Background: a prosthetic hand needs its palm side closed against dust and touch. The cover carries no structure, but gripped objects press on it. x runs from the wrist to the fingers, y to the thumb, z to the back, in mm from the wrist axis.

Requirements:
- Meet the back cover at z 4. Its edge runs from y -25 at the wrist through -33 at x 47 to -36 at x 61.
- Close round the base plate (radius 23.3, x 0 to 7.5) and the thumb drive (radius 15.4 about y 17.5, z -6, to x 18.5).
- Leave the thumb's side free beyond about y 6.
- Clear three knuckle blocks, 15 wide, with rear ends at x 58.5, 63.5 and 69 and centres at y -27.5, -8.5 and 10.5.
- Threads available: M3 at x 33, y 1.8, in a pad facing the palm at z -8.6; M2, radial, at x 5, 213° from y.
- Hold a slide switch 4.4 x 8.6 x 4 at x 13, 231°, face at radius 21.
- 300 a year.

The shape is freely curved and has pockets from both sides. A mould for it wouldn't pay at 300 a year, so it is sintered in PA12 and painted.

The wall is 1.6 mm and follows the palm from a round wrist to a wide, flatter front. The front edge is notched with 0.25 mm round the knuckle blocks, and tongues reach 4 mm forward between them. The bores for base plate and thumb drive clear them by 0.1 and 0.3 mm.

Only two screws hold it. The M3 screw passes an 8.6 mm boss that reaches in to the pad, with its head sunk from outside, so tightening doesn't bend the skin. The switch sits in a thickened pocket, recessed so that a gripped object doesn't push it.

A 0.5 mm groove along the seam hides small mismatches between the covers. Near the wrist, a slot of 4.5 x 1.4 mm lets water drain. It runs from x 7.75 to 12.25, just past the base plate: centred at x 7, the plate would shut all but the last 1.75 mm. At 260° from y it stays 3 mm clear of the switch pocket.

CAD program (CadQuery, mm):

```python
"""Palm cover."""

import math
import cadquery as cq

FINGERS = {"little": (95.5, -27.5, 5), "ring": (100.5, -8.5, 6.5), "middle": (106, 10.5, 7), "index": (104, 29.5, 5)}  # knuckle axes
SWING_AXIS = (17.5, -6)  # y, z
BLOCK_WIDTH = 15
BLOCK_REAR = -37
BASE_R = 23.3
BASE_T = 7.5
LOBE_R = 15.4
HOUSING_TOP = 18.5
PALM_SCREW, PALM_SCREW_PAD = (33, 1.8), -8.6  # x, y; z of the pad
SEAM_Z, SEAM_GROOVE, COVER_WALL, COVER_START = 4, 0.5, 1.6, 0.5
PALM_ROWS = [(COVER_START, -25.1, 25.4, -25, 24.9, (2, 2.25), SEAM_Z), (8, -25.1, 25.6, -24.6, 24.5, (2, 2.25), SEAM_Z), (15, -25.6, 26.3, -21, 23.3, (2.05, 2.3), SEAM_Z),
             (22, -26.8, 27.3, -18, 23.6, (2.1, 2.4), SEAM_Z),
             (33, -29.5, 29.5, -13, 25, (2.3, 2.6), SEAM_Z), (47, -33.2, 33.5, -8, 27, (2.6, 3), SEAM_Z), (61, -36.3, 37, -5.2, 28.2, (3, 3.5), SEAM_Z),
             (78, -37.8, 39.6, -3.6, 29.6, (3.3, 4), SEAM_Z), (114, -37.8, 39.8, -3, 29.6, (3.3, 4), SEAM_Z)]
PALM_EDGE_Y = 6.6
WRIST_SCREW_X, WRIST_SCREWS, WRIST_SCREW_SEAT = 5, (213, 40), 24.2  # angles from y
SWITCH_X, SWITCH_ANGLE, SWITCH_SEAT, SWITCH_BODY = 13, 231, 21, (4.4, 8.6, 4)
DRAIN_X, DRAIN_ANGLE = 10, 260  # past the base plate, which would shut the slot, and clear of the switch pocket
SEAM_NOTCH = (7, 1.3)  # length and width: the seam opens toward the wrist, and shows the base plate
UP = (True, True, False)


def section(x, y0, y1, z0, z1, n, mid):
    """The outline across X at x, below mid: y0 to y1 wide at height mid, down to z0. n: (above, below), 2 an ellipse, 3 full, 6 nearly square."""
    y, half, high, power = (y0 + y1) / 2, (y1 - y0) / 2, z0 - mid, n[1]
    turns = [k * math.pi / 400 for k in range(401)]
    rise = [abs(math.sin(t)) ** (2 / power) if 0 < k < 400 else 0 for k, t in enumerate(turns)]
    fine = [cq.Vector(x, y + half * math.copysign(abs(math.cos(t)) ** (2 / power), math.cos(t)), mid + high * r) for t, r in zip(turns, rise)]
    run = [0]
    for a, b in zip(fine, fine[1:]):
        run.append(run[-1] + (b - a).Length)
    points = [fine[0]]
    for k in range(1, 12):
        s = run[-1] * k / 12
        i = sum(r <= s for r in run) - 1
        points.append(fine[i] + (fine[i + 1] - fine[i]) * ((s - run[i]) / (run[i + 1] - run[i])))
    points.append(fine[-1])
    ways = [cq.Vector(0, 0, way * run[-1] / 12) for way in (-1, 1)]
    curve = cq.Edge.makeSpline(points, tangents=ways, parameters=list(range(13)), scale=False)
    return cq.Wire.assembleEdges([curve, cq.Edge.makeLine(cq.Vector(x, y0, mid), cq.Vector(x, y1, mid))])


def even(rows):
    """Rows at even steps, on curves that pass through the given ones and never overshoot them: a loft through uneven sections bulges."""
    flat = [(*r[:5], *r[5], r[6]) for r in rows]
    steps = [math.hypot(b[0] - a[0], max(abs(v - u) for u, v in zip(a[1:5], b[1:5]))) for a, b in zip(flat, flat[1:])]
    rates = [[(v - u) / h for u, v in zip(a, b)] for a, b, h in zip(flat, flat[1:], steps)]
    slopes = [rates[0], *([2 * p * q / (p + q) if p * q > 0 else 0 for p, q in zip(a, b)] for a, b in zip(rates, rates[1:])), rates[-1]]
    out, count = [], min(max(round(sum(steps) / 15), 20), 40)
    for i in range(count):
        s, k = i * sum(steps) / (count - 1), 0
        while k < len(steps) - 1 and s > steps[k]:
            s, k = s - steps[k], k + 1
        t, h = s / steps[k], steps[k]
        r = [(1 + 2 * t) * (1 - t) ** 2 * a + t * (1 - t) ** 2 * h * p + t * t * (3 - 2 * t) * b + t * t * (t - 1) * h * q for a, b, p, q in zip(flat[k], flat[k + 1], slopes[k], slopes[k + 1])]
        out.append((*r[:5], (r[5], r[6]), r[7]))
    return out


def body(rows, wall=0.0, past=1.0):
    """A smooth solid along X through rows (x, y0, y1, z0, z1, n, mid), of which it is the half below mid.
    With wall: the room inside, which runs past the open ends and reaches 1 past mid, so that a half shell is the one less the other."""
    if wall:
        def slope(k, i):
            a, b = rows[max(k - 1, 0)], rows[min(k + 1, len(rows) - 1)]
            return (b[i] - a[i]) / (b[0] - a[0])

        inner = [(r[0], *(r[i] + wall * math.hypot(1, slope(k, i)) * (1 if i % 2 else -1) for i in range(1, 5)), r[5], r[6] + 1) for k, r in enumerate(rows)]
        first, last = inner[0], inner[-1]
        rows = [(first[0] - past, *first[1:]), *inner[1:-1], (last[0] + past, *last[1:])]
    return cq.Workplane(obj=cq.Solid.makeLoft([section(*r) for r in even(rows)]))


def polar(radius, angle):
    return radius * math.cos(math.radians(angle)), radius * math.sin(math.radians(angle))


def rod(d, start, end):
    way = cq.Vector(*end) - cq.Vector(*start)
    return cq.Workplane(obj=cq.Solid.makeCylinder(d / 2, way.Length, cq.Vector(*start), way))


def radial(x, angle, radius):
    """A workplane that faces out from the wrist axis; its x is the hand's."""
    return cq.Workplane(cq.Plane(origin=(x, *polar(radius, angle)), xDir=(1, 0, 0), normal=(0, *polar(1, angle))))


x, y = PALM_SCREW
length, width, depth = SWITCH_BODY

room = (
    body(PALM_ROWS, COVER_WALL)
    .cut(rod(8.6, (x, y, PALM_SCREW_PAD), (x, y, -20)))
    .cut(radial(SWITCH_X, SWITCH_ANGLE, SWITCH_SEAT - depth - 0.8).box(length + 4.8, width + 3.4, 12, centered=UP))
)
cover = body(PALM_ROWS).cut(room)

# shadow groove along the seam
groove = (
    cq.Workplane("XY", origin=(0, 0, SEAM_Z - SEAM_GROOVE))
    .box(200, 100, 2 * SEAM_GROOVE, centered=UP)
    .cut(body(PALM_ROWS, SEAM_GROOVE))
)
cover = cover.cut(groove)

# the thumb's side is open, and the front edge is notched round the knuckle blocks
(lx, ly, _), (rx, ry, _), (mx, my, _) = list(FINGERS.values())[:3]
half, rear = BLOCK_WIDTH / 2 + 0.25, BLOCK_REAR - 0.25
outside = (
    cq.Workplane("XY", origin=(0, 0, -30))
    .polyline([(-1, PALM_EDGE_Y), (21, PALM_EDGE_Y), (23, PALM_EDGE_Y - 1), (mx + rear, PALM_EDGE_Y - 1), (mx + rear, my - half), (mx + rear + 4, my - half), (mx + rear + 4, ry + half), (rx + rear, ry + half), (rx + rear, ry - half),
               (rx + rear + 4, ry - half), (rx + rear + 4, ly + half), (lx + rear, ly + half), (lx + rear, -45), (130, -45), (130, 45), (-1, 45)])
    .close()
    .extrude(40)
)
cover = cover.cut(outside)

# what base plate and rotator housing need inside the covers
cover = (
    cover
    .cut(rod(2 * (BASE_R + 0.1), (-1, 0, 0), (BASE_T + 0.3, 0, 0)))
    .cut(rod(2 * (LOBE_R + 0.3), (-1, *SWING_AXIS), (HOUSING_TOP + 0.3, *SWING_AXIS)))
)

# wrist screw and palm screw
cover = (
    cover
    .cut(radial(WRIST_SCREW_X, WRIST_SCREWS[0], WRIST_SCREW_SEAT - 4).circle(1.1).extrude(6))
    .cut(radial(WRIST_SCREW_X, WRIST_SCREWS[0], WRIST_SCREW_SEAT).circle(2.15).extrude(4))
    .cut(rod(3.3, (x, y, 0), (x, y, -20)))
    .cut(rod(6.1, (x, y, PALM_SCREW_PAD - 2.4), (x, y, -20)))
)

# recess and pocket for the on-off switch
cover = (
    cover
    .cut(radial(SWITCH_X, SWITCH_ANGLE, SWITCH_SEAT).box(length + 3, width + 1.6, 6, centered=UP))
    .cut(radial(SWITCH_X, SWITCH_ANGLE, SWITCH_SEAT - depth).box(length + 0.3, width + 0.3, depth, centered=UP))
    .cut(radial(SWITCH_X, SWITCH_ANGLE, SWITCH_SEAT - depth - 2).box(2.4, width - 2, depth + 2, centered=UP))
)

cover = cover.cut(cq.Workplane("XY", origin=(0, -BASE_R, SEAM_Z)).box(2 * SEAM_NOTCH[0], 6, 2 * SEAM_NOTCH[1]))

# drain slot
cover = cover.cut(radial(DRAIN_X, DRAIN_ANGLE, BASE_R - 3).slot2D(4.5, 1.4).extrude(6))

result = cover
```
